This is the pressure shell of an upright helium filter that is exchanged whole and never opened. Measure from the centre of the head joint, Z towards the foot.

- Head: 130 mm square, with a 117.9 mm spigot down to Z 14.
- Bottom closure: a 117.8 mm disc, 18 mm thick, outer face at Z 360.
- Inside: felt pads of 118 mm, which must seal at the wall, and 114 mm plates.
- Rating plate: on the −X side, four 2.4 mm blind rivets at Y ±51.5, Z 60.5 and 163.5.
- Coupling spanner: keep X over 51.5, Y under −41 clear down to Z 10.

It holds 25 bar at 5 to 70 °C and must not yield at 36 bar. Lying on its side in transport, it must not roll. Width limit: 145 mm. We need 1,000 a year, and tooling must pay back within a year.

The shell has to hold 25 bar yet lie still on its side. Flat walls 116 mm wide and 5 mm thick would see 6 × (2.5 × 116² / 12) / 5² = 670 MPa. A round tube therefore takes the pressure, inside a 130 mm square of ribs and hollow corners.

It is extruded in 6061-T6, because the die forms 40 gaps that would otherwise be milled. The 116 mm bore stays as extruded and squeezes the pads by 1 mm a side.

Only the ends are bored, to 118 mm, for a brazed head and a welded closure. The wall there is 4 mm: 2.5 × 122 / (2 × 4) = 38 MPa, against about 41 allowed for welded 6061. The head's seat is 1.5 mm deeper than the spigot, for filler wire.

Rivet holes end in the hollow corners, and the spanner recess stays 1.4 mm outside the tube.

The model, in FreeCAD:

```python
"""Body. Here z starts at the head's outer face: the head joint, the brief's Z 0, lies at z = 36."""

import FreeCAD as App
import Part
from FreeCAD import Vector

WIDTH, HEAD_T, BODY_L = 130, 36, 360
HALF, FOOT = WIDTH / 2, HEAD_T + BODY_L
RIBS, RIB_PITCH, RIB_T, RIB_R, GAP_DEPTH = 9, 10, 3, 0.5, 12
SHELL_D, CORNER_R, CORNER_AT, CORNER_BOSS_D, CORNER_HOLE_D = 126, 12, 51.5, 22, 14
BORE, SEAT_D, ENTRY = 116, 118, 0.5  # as extruded, as machined, and the chamfer that leads the closure in
SPIGOT_H = 14
SEAT_DEPTH = SPIGOT_H + 1.5  # with room for the ring of filler wire
CLOSURE_T = 18
INLET_X = 51.5
RELIEF_L, RELIEF_W, RELIEF_R = 10, 30, 5.5  # spanner room in the body, behind the inlet
NAME_Z = 148
RIVET_HOLE_D = 2.5
RIVETS = [(u, v) for u in (-CORNER_AT, CORNER_AT) for v in (-CORNER_AT, CORNER_AT)]

UP = Vector(0, 0, 1)


def upright_edges(prism):
    """The edges of an upright prism that run along z."""
    return [e for e in prism.Edges if e.BoundBox.ZLength > 1]


def corner_cylinders(d):
    """A cylinder of the body's length in each of its corners."""
    return [
        Part.makeCylinder(d / 2, BODY_L, Vector(x, y, HEAD_T))
        for x in (-CORNER_AT, CORNER_AT)
        for y in (-CORNER_AT, CORNER_AT)
    ]


def body_extrusion():
    """A round pressure tube inside a ribbed square with hollow corners."""
    gap_w = RIB_PITCH - RIB_T
    gaps = []
    for angle in (0, 90, 180, 270):
        for i in range(RIBS + 1):
            y = (i - RIBS / 2) * RIB_PITCH
            gap = Part.makeBox(2 * GAP_DEPTH, gap_w, BODY_L, Vector(HALF - GAP_DEPTH, y - gap_w / 2, HEAD_T))
            gaps.append(gap.rotated(Vector(0, 0, 0), UP, angle))
    shell = Part.makeCylinder(SHELL_D / 2, BODY_L, Vector(0, 0, HEAD_T))
    gaps = Part.makeCompound(gaps).cut([shell] + corner_cylinders(CORNER_BOSS_D))

    profile = Part.makeBox(WIDTH, WIDTH, BODY_L, Vector(-HALF, -HALF, HEAD_T))
    profile = profile.makeFillet(CORNER_R, upright_edges(profile))
    profile = profile.cut(gaps)
    rib_edges = [
        e for e in upright_edges(profile)
        if RIB_R < min(abs(e.CenterOfMass.x), abs(e.CenterOfMass.y)) < CORNER_AT
    ]
    profile = profile.makeFillet(RIB_R, rib_edges)
    bore = Part.makeCylinder(BORE / 2, BODY_L, Vector(0, 0, HEAD_T))
    return profile.cut([bore] + corner_cylinders(CORNER_HOLE_D))


part = body_extrusion()
for z, depth in (HEAD_T, SEAT_DEPTH), (FOOT - CLOSURE_T, CLOSURE_T):  # seats of head and closure
    part = part.cut(Part.makeCylinder(SEAT_D / 2, depth, Vector(0, 0, z)))
part = part.cut(Part.makeCone(SEAT_D / 2, SEAT_D / 2 + ENTRY, ENTRY, Vector(0, 0, FOOT - ENTRY)))

relief = Part.makeBox(2 * (HALF - INLET_X), 2 * RELIEF_W, RELIEF_L, Vector(INLET_X, -HALF - RELIEF_W, HEAD_T))
relief = relief.makeFillet(RELIEF_R, upright_edges(relief))
part = part.cut(relief)

# rivet holes end in the hollow corners, clear of the pressure wall
part = part.cut([
    Part.makeCylinder(RIVET_HOLE_D / 2, HALF - CORNER_AT, Vector(-HALF, u, NAME_Z + v), Vector(1, 0, 0))
    for u, v in RIVETS
])

result = part
Part.show(result)
```
